We need a lid for the underside of a robot's round base. It keeps dust out and carries a circuit board on its inner face.

Take the base's axis as datum. The opening is 172 mm across. Round it lies a seat, sunk 3.5 mm below the mounting face, with room for a disc of 181 mm and, at each screw, a round ear of 9.5 mm radius; straight flanks, tangent to both, join each ear to the disc. The screws are four M3 on a 186 mm circle, at 45° to the base's centre lines. The base is bolted flat against a steel plate, so nothing may stand proud of the mounting face.

The board stands on four spacers with M3 studs 3 mm long, at 7 and 65 mm behind the axis and 37 mm to each side. It weighs next to nothing. 800 a year.

A flat plate does this job, so it is laser-cut from 5052 sheet and tapped and countersunk in a jig.

Thickness is 3 mm. That leaves 0.5 mm to the mounting face, and gives the spacers' M3 studs six turns of thread without nuts. The four fixing holes are countersunk, and a flat M3 head needs less than 2 mm of depth, so the screws end flush.

The outline is a 180 mm disc with four ears of 9 mm radius round the screws. It clears the sunk seat by 0.5 mm all round and overlaps the opening by 4 mm, enough for a bead of liquid gasket. The ears are there because the screw circle is larger than the disc.

CAD program (build123d, mm):

```python
"""Bottom cover, drawn upside down: its inner face lies on z = 0, its countersunk outside at z = 3. The base's axis is the z axis, and -x is to the rear."""

import math
from collections import namedtuple
from build123d import *

DRAFT = math.tan(math.radians(1.5))
LEAD_IN = 0.5
EDGE_BREAK = 0.4  # on the cut edges that a hand meets
PITCH = {2: 0.4, 2.5: 0.45, 3: 0.5, 4: 0.7, 5: 0.8, 6: 1, 8: 1, 10: 1.5, 12: 1}  # M8 and M12 are fine threads, for fittings
CLEAR = {2: 2.4, 2.5: 2.9, 3: 3.4, 4: 4.5, 5: 5.5, 6: 6.6, 10: 11, 12: 13.5}


def polar(r, angle, at=(0, 0)):
    return at[0] + r * math.cos(math.radians(angle)), at[1] + r * math.sin(math.radians(angle))


def ring(d, count, first=0, at=(0, 0)):
    return [polar(d / 2, first + 360 * k / count, at) for k in range(count)]


def corners(dx, dy, at=(0, 0)):
    return [(at[0] + sx * dx, at[1] + sy * dy) for sx, sy in ((-1, -1), (1, -1), (1, 1), (-1, 1))]


def rect(x0, x1, y0, y1, r):
    """A rounded rectangle as an outline: the circles (x, y, r) that it is laid round."""
    return [(x0 + r, y0 + r, r), (x1 - r, y0 + r, r), (x1 - r, y1 - r, r), (x0 + r, y1 - r, r)]


TENSION = 2  # half the distance between the centres of a slot's ends; this plate has no slots
MARK = 3
BOTTOM_SCREWS = ring(186, 4, 45)
BOTTOM_COVER = [c for k, p in enumerate(BOTTOM_SCREWS) for c in ((*p, 9), (0, 0, 90))]
BOTTOM_THICK = 3
TOP = Plane.XY


def spans(circles, inset=0):
    """The straight runs of an outline that is laid anticlockwise round circles (x, y, r); r below 0 is a hollow bend."""
    runs = []
    for (ax, ay, ar), (bx, by, br) in zip(circles, circles[1:] + circles[:1]):
        way = math.degrees(math.atan2(by - ay, bx - ax) - math.acos((ar - br) / math.hypot(bx - ax, by - ay)))
        runs.append((polar(ar - inset, way, (ax, ay)), polar(br - inset, way, (bx, by)), way))
    return runs


def outline(circles, inset=0):
    """That outline as a face."""
    if len(circles) == 1:
        return Face(Wire.make_circle(circles[0][2] - inset, Plane((*circles[0][:2], 0))))
    runs, edges = spans(circles, inset), []
    for (start, end, way), (after, _, next_way), (x, y, r) in zip(runs, runs[1:] + runs[:1], circles[1:] + circles[:1]):
        turn = (next_way - way) % 360 if r > 0 else -((way - next_way) % 360)
        edges += [Edge.make_line(start, end), Edge.make_three_point_arc(end, polar(r - inset, way + turn / 2, (x, y)), after)]
    return Face(Wire(edges))


def prism(circles, low, high, plane=TOP, inset=0):
    return Solid.extrude(plane.offset(low) * outline(circles, inset), plane.z_dir * (high - low))


def drafted(circles, start, end, plane=TOP, slope=DRAFT, inset=0):
    """A prism that narrows from start to end."""
    return Solid.make_loft([plane.offset(z) * outline(circles, inset + slope * abs(z - start)).outer_wire() for z in (start, end)], ruled=True)


def spun(profile, plane=TOP, at=(0, 0)):
    """A profile of points (r, z), turned about the plane's normal; a third number rounds that corner."""
    face = Face(Wire.make_polygon([(r, 0, z) for r, z, *_ in profile]))
    for r, z, bend in (p for p in profile if len(p) == 3):
        face = face.fillet_2d(bend, face.vertices().sort_by_distance((r, 0, z))[:1])
    return plane.location * Pos(*at) * Solid.revolve(face, 360, Axis.Z)


def rod(d, low, high, plane=TOP, at=(0, 0)):
    return plane.location * Pos(*at, low) * Solid.make_cylinder(d / 2, high - low)


Facing = namedtuple("Facing", "name level")
Bore = namedtuple("Bore", "name points d top floor cored fit", defaults=(0, False))
Spigot = namedtuple("Spigot", "name d top floor out_to fit", defaults=(False,))
Pocket = namedtuple("Pocket", "name outline top floor rim_only", defaults=(False,))
Drilled = namedtuple("Drilled", "name points d top floor")
Reamed = namedtuple("Reamed", "name points d top floor")
Sunk = namedtuple("Sunk", "name points screw top floor")
Tapped = namedtuple("Tapped", "name points screw top floor through", defaults=(False,))
BackFace = namedtuple("BackFace", "name points d level cutter")
Notch = namedtuple("Notch", "name start end top floor")
Arc = namedtuple("Arc", "name centre r angles width top floor")
Broken = namedtuple("Broken", "name outline top inset tip ahead_of", defaults=(0, 1.5, None))
Mouths = namedtuple("Mouths", "name points d top")
BACK_FACE_WIDTH, SUNK_HEAD, DRILL_POINT, ABOVE = 6, 2.24, 0.3, 3


def pilot_depth(screw):
    """How far the tap drill goes on below a blind thread."""
    return math.ceil(4 * PITCH[screw]) / 2 + 0.5


def removed(cut, plane):
    """The solids that a machined feature takes away."""
    if isinstance(cut, Facing):
        return [prism(rect(-600, 600, -600, 600, 1), cut.level, cut.level + 40, plane)]
    if isinstance(cut, Pocket):
        return [prism(cut.outline, cut.floor, cut.top + ABOVE, plane)]
    if isinstance(cut, BackFace):
        return [rod(cut.d, cut.level - BACK_FACE_WIDTH, cut.level, plane, p) for p in cut.points]
    if isinstance(cut, Broken):
        low, inset = cut.top - cut.tip, cut.inset + EDGE_BREAK - cut.tip
        wedge = prism(cut.outline, low, cut.top + 0.1, plane, inset - 0.1).cut(drafted(cut.outline, low - 0.05, cut.top + 0.2, plane, 1, inset - 0.05))
        return (wedge if cut.ahead_of is None else wedge.cut(prism(rect(-600, cut.ahead_of, -600, 600, 1), low - 1, cut.top + 1, plane))).solids()
    top = cut.top + ABOVE
    if isinstance(cut, Mouths):
        r = cut.d / 2 + EDGE_BREAK
        return [spun([(0, top), (r, top), (r, cut.top), (r - 1, cut.top - 1), (0, cut.top - 1)], plane, p) for p in cut.points]
    if isinstance(cut, Notch):
        return [prism([(*p, MARK / 2) for p in (cut.start, cut.end)], cut.floor, top, plane)]
    if isinstance(cut, Arc):
        (first, last), half = cut.angles, cut.width / 2

        def side(r):
            return Edge.make_three_point_arc(*(polar(r, a, cut.centre) for a in (first, (first + last) / 2, last)))

        def end(a, way):
            return Edge.make_three_point_arc(*(polar(half, a + way * turn, polar(cut.r, a, cut.centre)) for turn in (0, 90, 180)))

        groove = Face(Wire([side(cut.r + half), end(last, 1), side(cut.r - half), end(first, -1)]))
        return [Solid.extrude(plane.offset(cut.floor) * groove, plane.z_dir * (top - cut.floor))]
    if isinstance(cut, Spigot):
        r = cut.d / 2
        tip = [(r - LEAD_IN, top), (r - LEAD_IN, cut.top), (r, cut.top - LEAD_IN)] if cut.fit else [(r, top)]
        return [spun([*tip, (r, cut.floor), (cut.out_to / 2, cut.floor), (cut.out_to / 2, top)], plane)]
    if isinstance(cut, Tapped):
        r, core, end = cut.screw / 2, (cut.screw - PITCH[cut.screw]) / 2, cut.floor - pilot_depth(cut.screw)
        side = [(r, top), (r, cut.floor)] + ([] if cut.through else [(core, cut.floor), (core, end)])
    elif isinstance(cut, Sunk):
        r, head = CLEAR[cut.screw] / 2, SUNK_HEAD * cut.screw / 2
        side = [(head, top), (head, cut.top), (r, cut.top - head + r), (r, cut.floor)]
    elif isinstance(cut, Reamed) or isinstance(cut, Bore) and cut.fit:
        r = cut.d / 2
        side = [(r + LEAD_IN, top), (r + LEAD_IN, cut.top), (r, cut.top - LEAD_IN), (r, cut.floor)]
        if isinstance(cut, Reamed):
            side += [(r - 0.1, cut.floor), (r - 0.1, cut.floor - 1)]
    else:
        side = [(cut.d / 2, top), (cut.d / 2, cut.floor)]
    tip = side[-1][1] - (DRILL_POINT * cut.d if isinstance(cut, Drilled) else 0)
    return [spun([(0, top), *side, (0, tip)], plane, p) for p in cut.points]


Sheet = namedtuple("Sheet", "thickness outline windows holes slots tapped sunk", defaults=((), (), (), (), ()))
BOARD_AT = (-36, 0)
BOARD_SIZE = (68, 84)
BOARD_HOLES = corners(BOARD_SIZE[0] / 2 - 5, BOARD_SIZE[1] / 2 - 5)
BOARD_SPACERS = [(x + BOARD_AT[0], y) for x, y in BOARD_HOLES]
BOTTOM_PLATE = Sheet(BOTTOM_THICK, BOTTOM_COVER, tapped=[(BOARD_SPACERS, 3)], sunk=[(BOTTOM_SCREWS, 3)])
plan = BOTTOM_PLATE

with BuildPart() as part:
    with BuildSketch():
        add(outline(plan.outline))
        for window in plan.windows:
            add(outline(window), mode=Mode.SUBTRACT)
        for points, d in (*plan.holes, *plan.tapped):
            with Locations(*points):
                Circle(d / 2, mode=Mode.SUBTRACT)
        for points, width, angle in plan.slots:
            with Locations(*points):
                SlotCenterToCenter(2 * TENSION, width, rotation=angle, mode=Mode.SUBTRACT)
    extrude(amount=plan.thickness)
    for points, screw in plan.sunk:
        add(removed(Sunk("", points, screw, plan.thickness, -1), TOP), mode=Mode.SUBTRACT)

result = part.part
```
